The floor of a small servo's gearbox carries motor, gear pins, output bearing and angle sensor. Datum: case centre, z from the case's bottom; mm.
- Case 40.5 × 20.5. Seams at z 18 (opening 38.9 × 18.9, 0.9 deep) and z 24.8 (38.6 × 18.6).
- Motor below, 17 across: face z 21.25, x −9.8, pilot 4.5, M1.6 screws at y ±5, 3.6 pinion up to z 24.25.
- Bush, 4 across, x −1.25, flange seat z 22.5. A 14.73 wheel turns above it.
- Pin, 1.5 across, x −10.25, foot z 25.3. Its gear rests at z 27.7 and has a skirt of 7 bore.
- Bearing, 5 bore × 3, x 10, from z 24.25, 266 N sideways. A 3 mm sensor shaft passes through.
- Sensor 11 × 9.6 × 5 under z 21.25, pilot 4.5 × 0.8 on top, screws y ±6.4.
- Circuit board: top z 3, 1.1 holes at 14.9, ±6.25.
- Screws: 2 mm at ±18, ±8; 1.6 mm at 2.75, ±8.15.
- 50,000 a year.

So many seats at different heights suit one moulding, in PA6-GF30, with 0.5° draft on the main walls and all seats along the pull. Holes, seats, lips, the pedestal and the posts above the floor are straight; at 6.8 mm or less they still leave a polished mould.

The floor is 1.25 mm thick, and the motor screws to its underside. A 6.6 mm hood covers the pinion and holds the 1.5 mm pin 2.4 mm deep, with 2.1 mm of grip below the lead-in. It leaves 0.2 mm to the gear's skirt, and is cut back so that the large wheel drops past it.

The bearing sits on a hollow spigot, 4.99 mm outside and 3.2 mm inside. The 266 N act 1.5 mm above its root and bend it with about 39 MPa. Shear weighs more in so short a stub: it peaks at about 45 MPa, equal to 78 MPa of tension. Moist glass-filled nylon breaks near 110 MPa at room temperature, so the spigot bears a stall with 1.4 in hand. Heat lessens that, so the first mouldings must be stalled hot. A ribbed 13 mm pedestal stiffens the floor round it, but is cut back to 3.7 mm from the axis on the large wheel's side.

Underneath, two rails clock the sensor and take its screws. Two long legs end in 1 mm pegs that place the board. Lips 0.8 mm high, with 0.05 mm of play on each side, locate both neighbours and stop short of the screw posts.

CAD program (build123d, mm):

```python
"""Gear deck."""

from math import acos, cos, pi, radians, sin, tan
from typing import NamedTuple
from build123d import *

LENGTH = 40.5
WIDTH = 20.5
DECK_Z = 18
COVER_Z = 24.8
DECK_R = 0.3
DRAFT = 0.5
BLEND = 0.15
OUTPUT_X = 10
RIB_W = 0.9
TOP_SCREW_X = 2.75
TOP_SCREW_Y = 8.15
CASE_SCREW_PITCH = (36, 16)


class Teeth(NamedTuple):
    """Involute spur teeth; thinning is this gear's share of the backlash."""

    module: float
    count: int
    shift: float
    thinning: float
    pressure: float = 20

    @property
    def pitch_d(self):
        return self.module * self.count

    @property
    def tip_d(self):
        return round(self.module * (self.count + 2 + 2 * self.shift), 3)

    @property
    def root_d(self):
        return self.module * (self.count - 2.5 + 2 * self.shift)

    @property
    def stub_d(self):
        """A pinion's teeth are turned down to this where they key into its wheel."""
        return self.pitch_d + self.module

    @property
    def pilot_d(self):
        """The hole that is broached to take that stub."""
        return self.pitch_d - self.module

    def flank(self, inner_d, outer_d, points):
        """Points up one flank of the tooth that stands on +x; radial below the base circle."""
        alpha = radians(self.pressure)
        base_d = self.pitch_d * cos(alpha)
        half = (self.module * (pi / 2 + 2 * self.shift * tan(alpha)) - self.thinning) / self.pitch_d + tan(alpha) - alpha
        start = max(inner_d, base_d)
        found = []
        for d in [inner_d] * (inner_d < base_d) + [start + (outer_d - start) * k / (points - 1) for k in range(points)]:
            roll = acos(min(base_d / d, 1))
            angle = half - tan(roll) + roll
            found.append((d / 2 * cos(angle), -d / 2 * sin(angle)))
        return found


MOTOR_PINION, WHEEL_1 = Teeth(0.3, 9, 0.45, 0), Teeth(0.3, 48, -0.45, 0.08)
PINION_2, WHEEL_3 = Teeth(0.4, 10, 0.25, 0.01, 25), Teeth(0.4, 35, -0.25, 0.07, 25)
PINION_3, OUTPUT_WHEEL = Teeth(0.5, 10, 0.4, 0.01), Teeth(0.5, 35, -0.4, 0.03)
CENTRE_X = OUTPUT_X - (OUTPUT_WHEEL.pitch_d + PINION_3.pitch_d) / 2
HOOD_X = CENTRE_X - (WHEEL_3.pitch_d + PINION_2.pitch_d) / 2
MOTOR_X = CENTRE_X - (WHEEL_1.pitch_d + MOTOR_PINION.pitch_d) / 2
END_PLAY, GEAR_GAP = 0.05, 0.4  # at each thrust face, and between wheels that overlap: the gap outlasts all the play
RUNNING_PLAY, TIP_ROOM, LEAD_IN = 0.05, 0.2, 0.3
PRESS = 0.03
PIN_PRESS = 0.01
SLIP = 0.01
WHEEL_1_FACE = 1
CENTRE_PIN, HOOD_PIN = (2, 13.8), (1.5, 9.8)  # DIN 5402 needle rollers: diameter, length
BUSH_D = 4
BUSH_FLANGE_T = 0.3
DECK_BUSH_L = 1.5
MOTOR_L = 18
MOTOR_PILOT_D = 4.5
MOTOR_SCREW_PITCH = 10
MOTOR_SCREW_D = 1.6
FILM_T = 0.25
FLOOR_T, WELL_SIZE = 1.25, (36.8, 16.8)
HOOD_D, HOOD_ROOM_Z, HOOD_Z, THRUST_D, THRUST_H = 6.6, 24.5, 27.7, 2.6, 0.2
SPIGOT_SHOULDER_D, SPIGOT_BORE, PEDESTAL_D, PEDESTAL_H, DECK_RIB_W = 6.6, 3.2, 13, 1.2, 1.4
BAY_SIZE = (37.3, 17.3)  # below the deck
REBATE_SIZE = (38.9, 18.9)
LIP_H, LIP_PLAY = 0.8, 0.05
GEAR_ROOM_SIZE = (38.6, 18.6)
POST_R = 2
COLUMN_R = 1.62
CASE_CLEAR_D = 2.3
SMALL_PILOT_D = 1.35
POT_SCREW_L = 4
TIP_CLEARANCE = 0.6
LOWER_BEARING = (5, 11, 3)
POT_SIZE = (11, 9.6, 5)
POT_PILOT_D = 4.5
POT_PILOT_L = 0.8
POT_NIP = 0.2  # it stands proud of its rails, so that the screws' heads clamp it
POT_SCREW_Y = 6.4
POT_RAIL_L = 4
BOARD_T = 0.8
BOARD_Z = 2.2
BOARD_LEGS = [(14.9, y) for y in (6.25, -6.25)]  # two legs hold this end of the circuit board down on the case's bottom cover
LEG_D, PEG_D, PEG_L = 2.4, 1, 0.7
MOTOR_END_Z = BOARD_Z + BOARD_T + FILM_T
FLOOR_Z = MOTOR_END_Z + MOTOR_L
WELL_Z = FLOOR_Z + FLOOR_T
DECK_BUSH_Z = WELL_Z + BUSH_FLANGE_T - DECK_BUSH_L
PIN_TOP_Z = DECK_BUSH_Z + CENTRE_PIN[1]
HOOD_PIN_Z = PIN_TOP_Z - HOOD_PIN[1]
GEAR_1_Z = DECK_BUSH_Z + DECK_BUSH_L + END_PLAY
OUTPUT_Z = GEAR_1_Z + WHEEL_1_FACE + GEAR_GAP
POT_Z = FLOOR_Z - POT_SIZE[2]
WHEEL_1_ROOM = WHEEL_1.tip_d / 2 + TIP_ROOM
TOP_SCREWS = [(TOP_SCREW_X, side * TOP_SCREW_Y) for side in (1, -1)]
POT_SCREWS = [(OUTPUT_X, side * POT_SCREW_Y) for side in (1, -1)]
MOTOR_SCREWS = [(MOTOR_X, side * MOTOR_SCREW_PITCH / 2) for side in (1, -1)]
CASE_SCREWS = [(u * CASE_SCREW_PITCH[0] / 2, v * CASE_SCREW_PITCH[1] / 2) for u in (1, -1) for v in (1, -1)]
STANDING = (Align.CENTER, Align.CENTER, Align.MIN)
HANGING = (Align.CENTER, Align.CENTER, Align.MAX)


def level(z, way=1):
    """A sketch plane at height z that extrudes upward, or downward for way = -1."""
    return Plane((0, 0, z), x_dir=(1, 0, 0), z_dir=(0, 0, way))


def lean(height, angle=DRAFT):
    """How far a drafted wall moves over a height."""
    return height * tan(radians(angle))


def corners(radius):
    """The four corners of the case, out to this radius round each case screw."""
    with BuildSketch() as sketch:
        with GridLocations(LENGTH, WIDTH, 2, 2):
            RectangleRounded(LENGTH - CASE_SCREW_PITCH[0] + 2 * radius, WIDTH - CASE_SCREW_PITCH[1] + 2 * radius, radius)
    return sketch.sketch


def columns(radius):
    """The two columns round the top screws, each joined to its side wall."""
    with BuildSketch() as sketch:
        with Locations((TOP_SCREW_X, 0)):
            with GridLocations(0, WIDTH, 1, 2):
                SlotCenterToCenter(WIDTH - 2 * TOP_SCREW_Y, 2 * radius, rotation=90)
    return sketch.sketch


def lips(plane, opening, *gaps):
    """The lips that locate one case piece in the next one's opening, still solid between; they stop short of the corners."""
    with BuildPart() as plug:
        with BuildSketch(plane):
            Rectangle(opening[0] - 2 * LIP_PLAY, opening[1] - 2 * LIP_PLAY)
            with GridLocations(LENGTH, WIDTH, 2, 2):
                Rectangle(LENGTH - CASE_SCREW_PITCH[0] + 2 * POST_R + 1, WIDTH - CASE_SCREW_PITCH[1] + 2 * POST_R + 1, mode=Mode.SUBTRACT)
            for x, y, length, width in gaps:
                with Locations((x, y)):
                    Rectangle(length, width, mode=Mode.SUBTRACT)
        extrude(amount=LIP_H)
        chamfer(plug.faces().sort_by(Axis(plane.origin, plane.z_dir))[-1].edges(), LEAD_IN)
    return plug.part


def seat(d, depth, lead_in=LEAD_IN):
    """A round seat that opens downward from z = 0, with a lead-in at its mouth."""
    with BuildPart() as hole:
        Cylinder(d / 2, depth, align=STANDING)
        Cone(d / 2 + lead_in / 2, d / 2, lead_in, align=STANDING)
    return hole.part


def deck_room():
    """The hollow under the deck, with the holes that open into it."""
    rim = DECK_Z - LIP_H
    with BuildPart() as room:
        with BuildSketch(level(rim)):
            Rectangle(*BAY_SIZE)
        extrude(amount=FLOOR_Z - rim, taper=DRAFT)
        with BuildSketch(level(FLOOR_Z, -1)):
            add(corners(POST_R))
            add(columns(COLUMN_R))
        extrude(amount=FLOOR_Z - DECK_Z, taper=DRAFT, mode=Mode.SUBTRACT)
        add([pot_rails(), board_legs()], mode=Mode.SUBTRACT)
        # Motor pilot and the pinion's room in the hood
        with Locations((MOTOR_X, 0, FLOOR_Z)):
            add(seat(MOTOR_PILOT_D + RUNNING_PLAY, HOOD_ROOM_Z - FLOOR_Z))
        # Potentiometer's pilot and shaft hole
        with Locations((OUTPUT_X, 0, FLOOR_Z)):
            add(seat(POT_PILOT_D + RUNNING_PLAY, POT_PILOT_L + TIP_ROOM / 2))
            Cylinder(SPIGOT_BORE / 2, OUTPUT_Z + LOWER_BEARING[2] - FLOOR_Z, align=STANDING)
        # Screw holes
        with Locations(*[(x, y, FLOOR_Z) for x, y in MOTOR_SCREWS]):
            Cylinder(MOTOR_SCREW_D / 2 + 0.1, FLOOR_T, align=STANDING)
        with Locations(*[(x, y, POT_Z) for x, y in POT_SCREWS]):
            Cylinder(SMALL_PILOT_D / 2, POT_SCREW_L + TIP_CLEARANCE, align=STANDING)
        with Locations(*[(x, y, DECK_Z) for x, y in CASE_SCREWS]):
            Cylinder(CASE_CLEAR_D / 2, COVER_Z - DECK_Z, align=STANDING)
        with Locations(*[(x, y, DECK_Z) for x, y in TOP_SCREWS]):
            Cylinder(SMALL_PILOT_D / 2, COVER_Z - DECK_Z, align=STANDING)
    return room.part


def pot_rails():
    """Two rails under the deck that clock the potentiometer and take its screws."""
    with BuildPart() as rails:
        with BuildSketch(level(FLOOR_Z, -1)):
            with Locations(*POT_SCREWS):
                RectangleRounded(POT_RAIL_L, 2 * (POT_SCREW_Y - LIP_PLAY) - POT_SIZE[1], 2 * LEAD_IN)
        extrude(amount=POT_SIZE[2] - POT_NIP, taper=DRAFT)
        # A rib ties each rail to the side wall
        with BuildSketch(level(FLOOR_Z, -1)):
            with Locations((OUTPUT_X, 0)):
                with GridLocations(0, BAY_SIZE[1], 1, 2):
                    Rectangle(RIB_W, 2 * FLOOR_T)
        extrude(amount=FLOOR_Z - DECK_Z, taper=DRAFT)
    return rails.part


def board_legs():
    """Two legs under the deck. Their pegs place the board while it is soldered, and their ends hold it down."""
    foot = BOARD_Z + BOARD_T
    with BuildPart() as legs:
        with Locations(*[(x, y, foot) for x, y in BOARD_LEGS]):
            Cone(LEG_D / 2, LEG_D / 2 + lean(FLOOR_Z - foot), FLOOR_Z - foot, align=STANDING)
            Cylinder(PEG_D / 2, PEG_L, align=HANGING)
        chamfer(legs.edges().group_by(Axis.Z)[0], BLEND)
        # A rib ties each leg to the screw post beside it
        with BuildSketch(level(FLOOR_Z, -1)):
            for (x, y), post in zip(BOARD_LEGS, CASE_SCREWS):
                SlotCenterPoint(((x + post[0]) / 2, (y + post[1]) / 2), (x, y), DECK_RIB_W)
        extrude(amount=FLOOR_Z - DECK_Z, taper=DRAFT)
    return legs.part


column_gaps = [(x, y, 2 * COLUMN_R + 1, WIDTH / 4) for x, y in TOP_SCREWS]
with BuildPart() as well:
    with BuildSketch(level(COVER_Z + LIP_H, -1)):
        Rectangle(*WELL_SIZE)
    extrude(amount=COVER_Z + LIP_H - WELL_Z, taper=DRAFT)
    with BuildSketch(level(WELL_Z)):
        add(corners(POST_R))
        add(columns(COLUMN_R))
        with Locations((CENTRE_X, 0)):
            Circle(WHEEL_1_ROOM, mode=Mode.SUBTRACT)
    extrude(amount=COVER_Z - WELL_Z, mode=Mode.SUBTRACT)
with BuildPart() as deck:
    # The band, and a lip on each side of it
    with BuildSketch(level(DECK_Z)):
        RectangleRounded(LENGTH, WIDTH, DECK_R)
    extrude(amount=COVER_Z - DECK_Z, taper=DRAFT)
    add(lips(level(COVER_Z), GEAR_ROOM_SIZE, *column_gaps))
    add(lips(level(DECK_Z, -1), REBATE_SIZE, *column_gaps))
    add(well.part, mode=Mode.SUBTRACT)
    add([pot_rails(), board_legs()])
    # Hood over the motor pinion, cut back so that gear 1 drops past it; gear 2 runs on the ring on its top
    with BuildSketch(level(WELL_Z)):
        with Locations((HOOD_X, 0)):
            Circle(HOOD_D / 2)
        with Locations((CENTRE_X, 0)):
            Circle(WHEEL_1_ROOM, mode=Mode.SUBTRACT)
    extrude(amount=HOOD_Z - THRUST_H - WELL_Z, taper=DRAFT)
    with Locations((HOOD_X, 0, HOOD_Z)):
        Cylinder(THRUST_D / 2, THRUST_H, align=HANGING)
    # Pedestal, ribbed to three walls, and the hollow spigot for the lower bearing
    with BuildSketch(level(WELL_Z)):
        with Locations((OUTPUT_X, 0)):
            Circle(PEDESTAL_D / 2)
            Rectangle(DECK_RIB_W, WELL_SIZE[1])
            Rectangle(WELL_SIZE[0] / 2 - OUTPUT_X, DECK_RIB_W, align=(Align.MIN, Align.CENTER))
        with Locations((CENTRE_X, 0)):
            Circle(WHEEL_1_ROOM, mode=Mode.SUBTRACT)
    extrude(amount=PEDESTAL_H)
    with Locations((OUTPUT_X, 0, WELL_Z)):
        Cylinder(SPIGOT_SHOULDER_D / 2, OUTPUT_Z - WELL_Z, align=STANDING)
    with Locations((OUTPUT_X, 0, OUTPUT_Z)):
        Cylinder((LOWER_BEARING[0] - SLIP) / 2, LOWER_BEARING[2], align=STANDING)
    chamfer(deck.edges().filter_by_position(Axis.Z, OUTPUT_Z + LOWER_BEARING[2] - 0.01, OUTPUT_Z + LOWER_BEARING[2] + 0.01), LEAD_IN)
    # Seats of the deck's bush and the hood's pin
    with Locations(level(WELL_Z, -1) * Pos(CENTRE_X, 0)):
        add(seat(BUSH_D - PRESS, FLOOR_T, BLEND), mode=Mode.SUBTRACT)
    with Locations(level(HOOD_Z, -1) * Pos(HOOD_X, 0)):
        add(seat(HOOD_PIN[0] - PIN_PRESS, HOOD_Z - HOOD_PIN_Z), mode=Mode.SUBTRACT)
    add(deck_room(), mode=Mode.SUBTRACT)

result = deck.part
```
